- Carries one motor of a quadcopter frame for build classes; there is one at each corner, left and right, front and rear.
- Datum: its outer clamp screw, M3, x outward. A second M3 screw is at x -9, and the motor's axis at x 56.
- It is clamped between two floor plates 3 mm apart. A learner must be able to draw it outward after removing the outer screw only.
- The arm stands at 65 degrees to the frame's length. Its root meets the opposite arm on the frame's centre line, 14 mm from the datum, and a stop plate 10.6 mm inboard of the datum along the frame.
- Motor: four M2 screws on a 9 or 12 mm circle, a shaft clip of 4 mm, a bell up to 22 mm across.
- 5 N thrust; a drop puts 50 N on the motor pad.
- Non-conducting, under 5 g, cheap, indoors.
- 4,000 a year.

Fast replacement shapes the root. The outer screw gets a closed hole and the inner one an open notch, both 3.05 mm wide, so they locate the arm and it still slides out. The inner screw stays in, but must be eased half a turn first, as it clamps the arm too. The root is cut to butt on its neighbour and the stop plate with 0.05 mm of play. The outline works either way up, so one shape serves all four corners.

From the clamp the arm tapers to 8.5 mm. Four radial slots take both motor circles round a 4.5 mm shaft hole, and two horns reach 11.5 mm past the motor's axis, just beyond the bell.

The arm is routed from 3 mm glass-epoxy. Phenolic laminate is cheaper and lighter and insulates as well, but it is too weak. Thrust gives 280 N·mm, or 20 MPa across the 9.3 mm left beside the bolt hole. The 50 N drop gives 200 MPa, and phenolic breaks at 100 to 135. The load is 1.5 to 2 times what phenolic bears. Glass-epoxy breaks at about 340 MPa, 1.7 times the stress of the drop, and at 2.6 cm³ the arm weighs 4.8 g, still under 5 g.

The part in build123d (millimetres):

```python
"""Arm."""

from functools import cache
from math import radians, sin, tan
from build123d import *

ARM_THICK = 3  # glass-epoxy sheet; phenolic would break under the 50 N drop
M2_SLOT = 2.1
MID_POST = (23.4, 14)
STACK = 20  # 20 x 20 flight stack
LOCK_LOBE = 2.8
LOCK_END = STACK / 2 + LOCK_LOBE
ROOT_PLAY = 0.05  # from an arm's root to the lock plate, and to the root beside it
ARM_ANGLE = 65
MOTOR_REACH = 56
ROOT_PITCH = 9
ROOT_FIT = 3.05  # bolt hole and notch are close on their M3 screws, which locate the arm like dowels
SHAFT_HOLE = 4.5
MOTOR_CIRCLES = (9, 12)  # 4 x M2 motor patterns
ROOT_HALF = 5.9  # the outer edge, from the arm bolt inward
ROOT_ROUND, PRONG_ROUND = 1.5, 0.6
ROOT_HEEL_Y = 10.6  # where the inner edge meets the lock plate
ARM_BLADE = [(61, 0, 5), (68.3, 7.1, 1.8), (65.5, 10, 2), (55.7, 6.6, 3), (51.3, 8.7, 2), (44, 4.25, 14), (24, 4.25, 150)]
ROOT_BLEND = 40
ARM_FLARE = (3, 5.8, ROOT_BLEND)


def on_arm(x, y):
    """A point of the frame in the front left arm's own coordinates."""
    point = (Vector(x, y) - Vector(MID_POST)).rotate(Axis.Z, -ARM_ANGLE)
    return point.X, point.Y


def outline(corners):
    with BuildSketch() as shape:
        with BuildLine():
            FilletPolyline([(x, y) for x, y, _ in corners], radius=[r for _, _, r in corners], close=True)
        make_face()
    face = shape.face()
    return face if face.normal_at().Z > 0 else -face


@cache
def make_arm():
    """One outline serves all four corners. The root bears on the lock plate's end and on the arm beside it."""
    root_x, root_y, slant = LOCK_END + ROOT_PLAY, ROOT_PLAY / 2, radians(ARM_ANGLE)
    toe_x = MID_POST[0] + ROOT_HALF / sin(slant) - (MID_POST[1] - root_y) / tan(slant)
    root = [(*on_arm(root_x, ROOT_HEEL_Y), ROOT_ROUND), (*on_arm(root_x, root_y), PRONG_ROUND),
            (*on_arm(toe_x, root_y), ROOT_ROUND)]
    other_edge = [(x, -y, r) for x, y, r in reversed([*ARM_BLADE, (0, ROOT_HALF, ROOT_BLEND)]) if y]
    inner, outer = MOTOR_CIRCLES
    with BuildPart() as arm:
        with BuildSketch() as shape:
            add(outline([*ARM_BLADE, ARM_FLARE, *root, *other_edge]))
            with Locations((-2 * ROOT_PITCH, 0)):  # open notch: the arm slides off the root screw
                SlotCenterToCenter(2 * ROOT_PITCH, ROOT_FIT, mode=Mode.SUBTRACT)
            fillet([v for v in shape.vertices() if v.X < -ROOT_PITCH - 1 and abs(abs(v.Y) - ROOT_FIT / 2) < 0.01], PRONG_ROUND)
            with Locations((MOTOR_REACH, 0)), PolarLocations((inner + outer) / 4, 4, start_angle=45):
                SlotCenterToCenter((outer - inner) / 2, M2_SLOT, mode=Mode.SUBTRACT)
        extrude(amount=ARM_THICK)
        Hole(ROOT_FIT / 2)
        with Locations((MOTOR_REACH, 0)):
            Hole(SHAFT_HOLE / 2)
    return arm.part


result = make_arm()
```
